To change the lead in a drawing compass, a pupil loosens this nut by hand and tightens it again, pushing with up to 10 N at its rim. It runs on an M1.6 x 0.35 bolt that stands 3.4 mm out of the front jaw of the lead holder, and it should pull with more than 100 N. When the compass is closed, the other limb, whose front is level with that jaw, comes to within 1.9 mm of the bolt's axis and must not be touched.

Fingers need a large rim, but the neighbouring limb comes close. So the nut has two diameters: a hub of 3.4 mm that bears on the jaw and stays short of the limb, and a disc of 8.8 mm that passes in front of it. The hub is 1 mm high, which is the gap between disc and limb where they overlap by 2.5 mm.

10 N at a radius of 4.4 mm is 44 N mm. With a torque factor of 0.2 on a 1.6 mm thread that gives 44 / 0.32 = 140 N.

The disc is 2.4 mm thick, so the thread runs the full 3.4 mm, nearly ten pitches, and ends flush with the bolt.

It is turned from free-cutting brass rod (C360) drawn with 44 ribs, which gives the grip without knurling. The rim's edges are chamfered, and the nut is nickel plated.

The model, in CadQuery:

```python
"""Thumb nut."""

from math import cos, pi, sin
import cadquery as cq

CLAMP_THREAD = (1.6, 0.35)
THUMB_D, THUMB_T, THUMB_RIBS, HUB_D, HUB_L = 8.8, 2.4, 44, 3.4, 1
HANDLE_L = 20.8
RIB_DEPTH, EDGE = 0.2, 0.2


def turned(*profile):
    """Revolves (radius, z) points about z."""
    return cq.Workplane("XZ").polyline(profile).close().revolve(360, (0, 0, 0), (0, 1, 0))


def ribs(d, count):
    """The outline of a straight-ribbed rod."""
    r, half = d / 2, 2 * RIB_DEPTH / d
    return [(q * cos(2 * pi * k / count + a), q * sin(2 * pi * k / count + a))
            for k in range(count) for q, a in ((r, -half), (r - RIB_DEPTH, 0), (r, half))]


def ribbed(d, count, *profile):
    """A profile turned from ribbed rod."""
    rod = cq.Workplane("XY").polyline(ribs(d, count)).close().extrude(2 * HANDLE_L, both=True)
    return rod.intersect(turned(*profile))


r, bore, top = THUMB_D / 2, CLAMP_THREAD[0] / 2, HUB_L + THUMB_T

result = ribbed(THUMB_D, THUMB_RIBS, (bore, 0), (HUB_D / 2, 0), (HUB_D / 2, HUB_L), (r - 1.5 * EDGE, HUB_L),
                (r + EDGE / 2, HUB_L + 2 * EDGE), (r + EDGE / 2, top - 2 * EDGE), (r - 1.5 * EDGE, top), (bore, top))
```
